Behind the stiff root of a toy dinosaur's tail comes a tip that a child will bend, sit on and pull. It must give way and spring back, and must not hurt an eye.

- Root at the seam: 28 mm high and 20 mm wide outside, 22.4 × 14.4 mm inside, split upright in two halves that close round this part. The tail rises 14 degrees there.
- Each half has a 2.8 mm peg pointing inward, 3.5 mm ahead of the seam on the middle of the section. The pegs stop 2 mm apart.
- The first 12 mm ahead of the seam are free inside the root.
- The tip sweeps up to the tail's end, within 85 mm behind and 70 mm above the seam's centre.
- A pull of 30 N must not draw it out.
- Yearly need: 60,000.

Bending and springing back calls for an elastomer, so I mould it in TPE as one piece, spigot included. It follows a curve of about 100 mm that steepens from 14 to 75 degrees, and ends blunt, about 4 mm thick.

An oval spigot, 21.6 × 13.6 mm and 10 mm long, enters the root with 0.4 mm of play at top, bottom and sides. The root's inside is a little leaner than an ellipse above, which leaves about 0.15 mm at the spigot's upper flanks; the soft wall yields if they touch. A 3.1 mm cross hole takes both pegs, so closing the root locks the tip without glue. With 1.9 mm of wall at each peg, 30 N presses at 30/(2 × 2.8 × 1.9), about 3 MPa. Tearing there has to be tested; 5 mm of material lie ahead of the hole.

A hollow runs 60 mm past the seam. It saves material and softens the thick end. It is straight and tapers all the way, so one slide draws out through the spigot, although the outside curves.

The part in CadQuery (millimetres):

```python
"""Tail tip, drawn on its side.

The origin is the seam's centre. X runs back along the hollow, which rises 17 degrees in the toy; Y runs up the section, Z across the tail.
TAIL_SPINE alone is in the toy's own y (rearward) and z (up), where the seam's centre lies at 240, 130."""

import cadquery as cq
from math import copysign, cos, dist, exp, hypot, pi, radians, sin, sqrt, tan

SKIN_DRAFT = 2.5  # of the skins at their rims
SCALE = 0.3  # height of a scale over a third of its length; the finest grain is left to the mould's etching
SCUTE = 7.5  # from one scute to the next, along back and tail
TAIL_SPINE = [(-2, 190, 121, 0), (0, 192, 121, 0), (20, 212, 124, 10), (49, 240, 130, 14), (78, 268, 138, 19), (101, 290, 146, 30),
              (116, 301, 157, 60), (132, 306, 172, 73), (150, 311, 189, 75)]  # length along it, y, z, its rise
TAIL = [(-2, -11, 11, 0, 8, 2.2, 2.1), (5, -13, 13, 0, 10, 2.2, 2.1), (16, -16, 16, 0, 13, 2.2, 2), (49, -14, 14, 0, 10, 2.2, 1.9),
        (78, -12, 12, 0, 7, 2.2, 1.9), (101, -10, 10, 0, 4.5, 2.2, 2), (116, -6, 6, 0, 3.8, 2, 2), (132, -4, 4, 0, 3, 2, 2), (150, -2, 2, 0, 1.8, 2, 2)]
TAIL_SEAM = 49
TAIL_SPIGOT, SPIGOT_PEG, SPIGOT_HALF, TIP_CORE_RISE = 10, 3.5, (10.8, 6.8), 3  # the soft tip's spigot and the hollow in it


def curve(rows):
    """A function that runs smoothly through the rows, by their first column, and never overshoots them."""
    places = [r[0] for r in rows]
    rates = [[(v - u) / (b[0] - a[0]) for u, v in zip(a, b)] for a, b in zip(rows, rows[1:])]
    slopes = [rates[0], *([2 * p * q / (p + q) if p * q > 0 else 0 for p, q in zip(a, b)] for a, b in zip(rates, rates[1:])), rates[-1]]

    def at(s):
        s = min(max(s, places[0]), places[-1])
        k = min(sum(p <= s for p in places), len(rows) - 1) - 1
        h = places[k + 1] - places[k]
        t = (s - places[k]) / h
        row = [(1 + 2 * t) * (1 - t) ** 2 * a + t * (1 - t) ** 2 * h * p + t * t * (3 - 2 * t) * b + t * t * (t - 1) * h * q
               for a, b, p, q in zip(rows[k], rows[k + 1], slopes[k], slopes[k + 1])]
        return row[1:]
    return at


def spaced(points, count, gap=dist):
    """So many points at even steps along a fine polyline."""
    run, out = [0], []
    for a, b in zip(points, points[1:]):
        run.append(run[-1] + gap(a, b))
    for k in range(count):
        s = run[-1] * k / (count - 1)
        i = min(sum(r <= s for r in run), len(run) - 1) - 1
        t = (s - run[i]) / (run[i + 1] - run[i])
        out.append([u + t * (v - u) for u, v in zip(points[i], points[i + 1])])
    return out


def fine_rows(rows, dome, start):
    """The rows at fine steps from start on, domed over the last stretch of that depth."""
    first, last, shape, step = rows[0][0], rows[-1][0], curve(rows), 0.1
    fine = []
    for k in range(round((last - first) / step) + 1):
        s = first + k * step
        lo, hi, crest, high, *full = shape(s)
        far = max(last - s, 0)
        f = sqrt(1 - (1 - far / dome) ** 2) if far < dome else 1
        fine.append((s, crest + (lo - crest) * f, crest + (hi - crest) * f, crest, high * f, *full))
    return [r for r in fine if min(r[3] - r[1], r[2] - r[3], r[4]) > 0.7 and r[0] > start - step / 2]


def arch(row, lean, count):
    """Points (across, up) of one section. Its sides lean in by the draft."""
    _, lo, hi, crest, high, *full = row
    sides = []
    for edge, n, slope in zip((lo, hi), full, lean):
        half = abs(edge - crest)
        slope = min(slope, 0.3 * half / high)
        turns = [k * pi / 120 for k in range(61)]
        bow = [((half - slope * high * sin(t) ** (2 / n)) * abs(cos(t)) ** (2 / n), high * sin(t) ** (2 / n)) for t in turns]
        sides.append([(crest + copysign(w, edge - crest), h) for w, h in bow])
    return spaced(sides[0] + sides[1][-2::-1], count)


def skin(rows, dome, start, place, count, swell):
    """A smooth solid through rows, on one side of its parting.

    place(along, across, up) gives a point in the piece. swell(along, across) and the scales raise the skin along the mould's
    pull only, so they make no undercut."""
    fine = fine_rows(rows, dome, start)
    girths = [(r[2] - r[1]) * 0.75 + r[4] * 1.4 for r in fine]
    fine = [(*r, max(g, 0.6 * max(girths)) / count) for r, g in zip(fine, girths)]  # the last column: the step between points
    crest = lambda r: place(r[0], (r[3] + r[2]) / 2, r[4])
    gap = lambda a, b: hypot((crest(b) - crest(a)).Length, max(abs(b[k] - a[k]) for k in (1, 2)) * 0.6) / a[-1]
    sixes = max(round(sum(gap(a, b) for a, b in zip(fine, fine[1:])) / 6), 2)
    stations, wires = spaced(fine, 6 * sixes + 2, gap), []  # with this count the loft stays cubic
    for i, (*row, _) in enumerate(stations):
        before, after = stations[max(i - 1, 0)], stations[min(i + 1, len(stations) - 1)]
        ahead = place(after[0], row[2], 0) - place(before[0], row[2], 0)
        step = ahead.Length / 2
        lean = [tan(radians(SKIN_DRAFT)) * min(hypot(1, (after[k] - before[k]) / 2 / step), 4) for k in (1, 2)]
        bare, points = arch(row, lean, count), []
        size = SCALE * min(step, dist(bare[0], bare[1])) * (5 < i < len(stations) - 6)
        end_draft = ahead.normalized() * (tan(radians(1)) * ((i == 0) - (i == len(stations) - 1)))
        for j, (a, h) in enumerate(bare):
            brick = ((i + 2 * (j // 3)) % 3 > 0 and j % 3 > 0) - 0.5
            h += (size * brick + swell(row[0], a)) * min(max(h - 0.8, 0) / 3, 1)
            points.append(place(row[0], a, h) + end_draft * h)
        wires.append(cq.Wire.assembleEdges([
            cq.Edge.makeSpline(points, parameters=list(range(count))),
            cq.Edge.makeLine(points[-1], points[0]),
        ]))
    body = cq.Workplane(obj=cq.Solid.makeLoft(wires))
    rim = cq.Face.makeFromWires(body.faces("<Z").val().outerWire())
    return cq.Workplane(obj=cq.Solid.makeSolid(cq.Shell.makeShell([rim, *body.faces("not <Z").vals()])))


tail_spine, tail_size = curve(TAIL_SPINE), curve(TAIL)


def on_tail(along, across, x):
    y, z, rise = tail_spine(along)
    return cq.Vector(y - across * sin(radians(rise)), z + across * cos(radians(rise)), x)


def tail_frame(along, more_rise=0):
    """X runs along the spine, or steeper by more_rise."""
    y, z, rise = tail_spine(along)
    angle = radians(rise + more_rise)
    return cq.Plane(origin=(y, z, 0), xDir=(cos(angle), sin(angle), 0), normal=(0, 0, 1))


def scute(along):
    """From 0 to 1 and back with each scute; they fade out at the root and toward the tip."""
    return sin(pi * along / SCUTE) ** 2 * exp(-((along - 62) / 52) ** 12)


def tail_rings(along, across):
    return 0.7 * scute(along) - 0.35 + (0.5 + 0.7 * scute(along)) * exp(-((across - 0.72 * tail_size(along)[1]) / 2) ** 2)


SERRATED_TAIL = [(s, tail_size(s)[0], tail_size(s)[1] + 0.7 * scute(s), *tail_size(s)[2:]) for s in range(TAIL[0][0], TAIL[-1][0] + 1)]
TIP = tail_frame(TAIL_SEAM, TIP_CORE_RISE)  # the soft tip's own frame: X runs along its hollow


def tail_plug(rows):
    """A tapering oval through rows (length from the seam, half height, half width)."""
    ovals = [cq.Workplane("YZ", origin=(along, 0, 0)).ellipse(high, wide).val() for along, high, wide in rows]
    return cq.Workplane(obj=cq.Solid.makeLoft(ovals, True))


def tip_core():
    return tail_plug([(-TAIL_SPIGOT - 20, SPIGOT_HALF[0] - 1, SPIGOT_HALF[1] - 1), (10, 8.3, 4.5), (60, 3.4, 0.9)])


def tip_outer():
    half = skin(SERRATED_TAIL, 3, TAIL_SEAM + 0.1, place=lambda *at: TIP.toLocalCoords(on_tail(*at)), count=22, swell=tail_rings)
    peg_hole = cq.Workplane("XY", origin=(-SPIGOT_PEG, 0, -9)).circle(3.1 / 2).extrude(18)
    return (
        half.mirror("XY", union=True)
        .union(tail_plug([(-TAIL_SPIGOT, *SPIGOT_HALF), (2, *SPIGOT_HALF)]))
        .cut(peg_hole)
    )


result = tip_outer().cut(tip_core())
```
